Six arms spread out over a knitting machine. Below them hang two steel rings: one carries yarn feeders, the other guides the yarns. I need the piece that hangs both rings from an arm.

Heights count down from the arm's underside, radii from the machine's axis. The arm is 40 mm deep and has an 11 mm hole at 952.5 mm radius; an M10 x 60 screw comes down through it. The feeder ring is flat bar, 25 mm high, its middle 215 mm down and its inner face at 965 mm radius. The guide ring is 16 mm rod, its centre 269 mm down and its outer side at 940 mm radius.

Rings and feeders weigh 40 kg together. Belts pull the feeder ring sideways with up to 200 N in all. Yarns run close by, so nothing should catch lint or thread. Six a machine, 720 a year.

The two rings leave a gap of 25 mm, centred on the arm's hole. A plain 25 mm round bar fills it, touches both rings and can be welded to each, so one piece hangs the pair. Being round, it fits at any angle, and its side has no corners to catch yarn. A sharp rim at its lower end could still catch lint or thread, so that rim is rounded to a radius of 1 mm before the bar is welded.

It is bright S235 bar, faced to 277 mm, which ends level with the guide ring's underside. The upper end is tapped M10 in a hole 26 mm deep, as the screw reaches 60 − 40 = 20 mm into it.

Each hanger carries 40 x 9.81 / 6 = 65 N of weight and 200 / 6 = 33 N of belt pull. The pull acts 215 mm below the arm and bends the bar most at its tapped end: 33 x 215 / 1,495 = 5 MPa. The 25 mm end face stands square against the arm, so the screw's preload takes this bending. After welding, hangers and rings are powder-coated together.

The part in build123d (millimetres):

```python
"""Lower hanger."""

from math import radians, tan
from build123d import *

COARSE = {3: 0.5, 4: 0.7, 5: 0.8, 6: 1, 8: 1.25, 10: 1.5, 12: 1.75, 16: 2, 20: 2.5}
CROWN_Z = 2080
CROWN_T = 15
ARM_Z = CROWN_Z + CROWN_T
RING_H = 25
HANGER_D = 25
UPPER_RING = (1190, 1986)
ELASTANE_RING = (1360, 2030)
GUIDE_RING_Z, GUIDE_RING_D, HANGER_THREAD = 1826, 16, 26
HANGERS = {"Lower": ARM_Z - GUIDE_RING_Z + GUIDE_RING_D / 2, "Upper": ARM_Z - UPPER_RING[1] + RING_H / 2, "Elastane": ARM_Z - ELASTANE_RING[1] + RING_H / 2}
UP = (0, 0, 1)
DOWN = (0, 0, -1)
CUT = Mode.SUBTRACT
STANDING = (Align.CENTER, Align.CENTER, Align.MIN)

class Drilling:
    def __init__(self, points, direction, d, depth, pitch=None, counterbore=None, fit=False):
        self.points, self.direction, self.d, self.depth = points, direction, d, depth
        self.pitch, self.counterbore, self.fit = pitch, counterbore, fit


def way(place, direction):
    return tuple((place * Pos(*direction)).position - place.position)


def aim(point, direction):
    """A place whose z axis points that way; its x axis points up if z lies level."""
    return Plane(point, x_dir=UP if abs(direction[2]) < 1e-9 else None, z_dir=direction).location


def outline(corners, plane=Plane.XY):
    """A sketch through corners (u, v) or (u, v, radius)."""
    clockwise = sum((b[0] - a[0]) * (b[1] + a[1]) for a, b in zip(corners, corners[1:] + corners[:1])) > 0
    with BuildSketch(plane) as sketch:
        Polygon(*[c[:2] for c in corners[::-1 if clockwise else 1]], align=None)
        for u, v, radius in (c for c in corners if len(c) == 3):
            fillet(sketch.vertices().sort_by_distance((u, v, 0))[0], radius)
    return sketch.sketch


def turned(corners, mode=Mode.ADD, at=Location(), arc=360):
    """Revolves corners (r, z) about the z axis of a place."""
    revolve(at * outline(corners, Plane.XZ), Axis(at.position, way(at, UP)), arc, mode=mode)


def steps(z, *stages, bore=0):
    """The profile of a stepped round piece that starts at z: (diameter, up to z) for each step."""
    corners = [(bore / 2, z)]
    for d, top in stages:
        corners += [(d / 2, z), (d / 2, top)]
        z = top
    return corners + [(bore / 2, z)]


def pins(points, direction, d, length, mode=Mode.ADD):
    with Locations(*[aim(p, direction) for p in points]):
        Cylinder(d / 2, length, align=STANDING, mode=mode)


def holes(points, direction, d, depth):
    pins(points, direction, d, depth, CUT)


def tapped(points, direction, d, depth, pitch=None, counterbore=None):
    return Drilling(points, direction, d, depth, pitch or COARSE[d], counterbore)


def drill(table, pointed=False):
    for row in table:
        holes(row.points, row.direction, row.d, row.depth)
        if row.counterbore:
            holes(row.points, row.direction, *row.counterbore)
        for point in row.points if pointed else ():
            r = (row.d - (row.pitch or 0)) / 2
            turned([(0, row.depth), (r, row.depth), (0, row.depth + r * tan(radians(20)))], CUT, aim(point, row.direction))


length = HANGERS["Lower"]

with BuildPart() as p:
    turned(steps(-length, (HANGER_D, 0)))
    fillet(p.edges().sort_by(Axis.Z)[0], 1)  # a sharp lower rim would catch lint or thread
    drill([tapped([(0, 0, 0)], DOWN, 10, HANGER_THREAD)], pointed=True)

result = p.part
```
